- Main shell of a box for a glue heater's controls, at 230 V and 0.65 A.
- Datum: middle of the front edge of the underside; x right, y rearward, z up.
- It stands on four glued feet, 6 mm high, in a basket, 68 × 152 mm inside, with its right side against a column. On that side the basket's screw heads stand 2.2 mm inward.
- Front panel: recessed 20 mm, with a controller reaching back to y 95. M3 nuts in its flanges at x ±18, y 30, top and bottom.
- Left lid: M3 nuts at x −21, y 55 and 130, top and bottom. With it off, all wiring must be in reach.
- Inside: solid-state relay on M4 at y 81 and 129, z 35; terminal strip on M4 at y 80, z 129.5 and 174.5; M4 earth point at y 125, z 110.
- Cables leave at the rear through an M20 gland at x 0, z 160.
- 200 a year.

Wiring is easiest with one whole side open, so the shell is floor, right wall, top and rear, bent from a single 1.2 mm DC01 blank. The separate front and lid close the other two sides.

It is 63 × 148 × 188 mm, which drops into the basket with 4 mm to spare lengthwise and, past the screw heads, 68 − 2.2 − 63 = 2.8 mm across. Behind the controller about 50 mm remains for the gland and the cables' bends.

Relay, strip and earth tag sit on studs pressed into the right wall. They face the fitter when the lid is off, and no screw heads stand out on that wall. The front and lid are held by M3 screws through floor and top.

The relay makes about 0.65 A × 1.2 V = 0.8 W, so I cut no vents. The rear wall stops 1.8 mm short of floor and top to free its bend; a finger cannot enter that slit.

The blank is brushed, and the bent shell is powder-coated with the earth point masked.

The model, in build123d:

```python
"""Heater case."""

import math
from build123d import *

def both(a):
    return -a, a


def grid(us, vs):
    return [(u, v) for u in us for v in vs]


def polar(r, angles):
    return [(r * math.cos(math.radians(a)), r * math.sin(math.radians(a))) for a in angles]


CLEAR = {3: 3.4, 4: 4.5, 5: 5.5, 6: 6.6, 8: 9}  # ISO 273 medium
SHEET = 1.2
GLAND_HOLE = 20.4
BOX_SIZE = (63, 148, 188)
BOX_FRONT_SCREWS, BOX_LID_SCREWS, BOX_GLAND_Z = grid(both(18), [30]), grid([-21], (55, 130)), 160
SSR_AT, SSR_HOLES, STRIP_AT, STRIP_HOLES = (105, 35), both(24), (80, 152), both(22.5)
X, Y, Z = Vector(1, 0, 0), Vector(0, 1, 0), Vector(0, 0, 1)
ADD, CUT = Mode.ADD, Mode.SUBTRACT
STANDING = (Align.CENTER, Align.CENTER, Align.MIN)


def on_x(x, points):
    return [(x, y, z) for y, z in points]


def on_z(z, points):
    return [(x, y, z) for x, y in points]


def around(centres, pattern, turn=0):
    """A hole pattern, turned, about each of the centres."""
    c, s = polar(1, [turn])[0]
    return [(x + c * u - s * v, y + s * u + c * v) for x, y in centres for u, v in pattern]


def facing(point, way):
    return Plane(point, z_dir=way).location


def outline(corners):
    """A sketch through corners (u, v) or (u, v, radius)."""
    with BuildSketch(mode=Mode.PRIVATE) as sketch:
        with BuildLine():
            Polyline([c[:2] for c in corners], close=True)
        make_face()
        for u, v, radius in (c for c in corners if len(c) > 2 and c[2]):
            fillet(sketch.vertices().sort_by_distance((u, v, 0))[0], radius)
    return sketch.sketch


def prism(axis, corners, span, mode=ADD):
    """An outline extruded along an axis; its corners are in the other two coordinates."""
    plane = Plane.YZ if axis == X else Plane.XZ if axis == Y else Plane.XY
    extrude(Pos(axis * min(span)) * (plane * outline(corners)), max(span) - min(span), dir=axis, mode=mode)


def oblong(us, vs, radius=0):
    return [(us[0], vs[0], radius), (us[1], vs[0], radius), (us[1], vs[1], radius), (us[0], vs[1], radius)]


def block(xs, ys, zs, radius=0, mode=ADD):
    prism(Z, oblong(xs, ys, radius), zs, mode)


def folded(axis, path, span, t=SHEET, radius=None):
    """A strip of sheet bent along a path, with the metal on the path's left."""
    points, radius = [Vector(p) for p in path], radius or t
    lefts = [Z.cross(b - a).normalized() for a, b in zip(points, points[1:])]
    near, far = [], []
    for p, a, b in zip(points, lefts[:1] + lefts, lefts + lefts[-1:]):
        q, turn = p + (a + b) * (t / (1 + a.dot(b))), round(a.cross(b).Z, 6)
        near.append((p.X, p.Y, turn and radius + t * (turn > 0)))
        far.append((q.X, q.Y, turn and radius + t * (turn < 0)))
    prism(axis, near + far[::-1], span)


def bosses(points, way, d, length, mode=ADD):
    with Locations(*[facing(p, way) for p in points]):
        Cylinder(d / 2, length, align=STANDING, mode=mode)


def holes(points, way, d, depth):
    bosses(points, way, d, depth, CUT)


BOX_HALF, BOX_D, BOX_H = BOX_SIZE[0] / 2, BOX_SIZE[1], BOX_SIZE[2]
SSR_STUDS = around([SSR_AT], grid(SSR_HOLES, [0]))
STRIP_STUDS = around([STRIP_AT], grid([0], STRIP_HOLES))
BOX_EARTH = (125, 110)

with BuildPart() as p:
    folded(Y, [(-BOX_HALF, 0), (BOX_HALF, 0), (BOX_HALF, BOX_H), (-BOX_HALF, BOX_H)], (0, BOX_D - 3))
    for z in (0, BOX_H - SHEET):
        block((-BOX_HALF, BOX_HALF - 4), (0, BOX_D), (z, z + SHEET))
    folded(Z, [(BOX_HALF, BOX_D - 10), (BOX_HALF, BOX_D), (-BOX_HALF, BOX_D)], (3, BOX_H - 3))
    holes(on_z(0, BOX_FRONT_SCREWS + BOX_LID_SCREWS), Z, CLEAR[3], BOX_H)
    holes(on_x(BOX_HALF, [*SSR_STUDS, *STRIP_STUDS, BOX_EARTH]), -X, 4, SHEET)
    holes([(0, BOX_D, BOX_GLAND_Z)], -Y, GLAND_HOLE, SHEET)

result = p.part
```
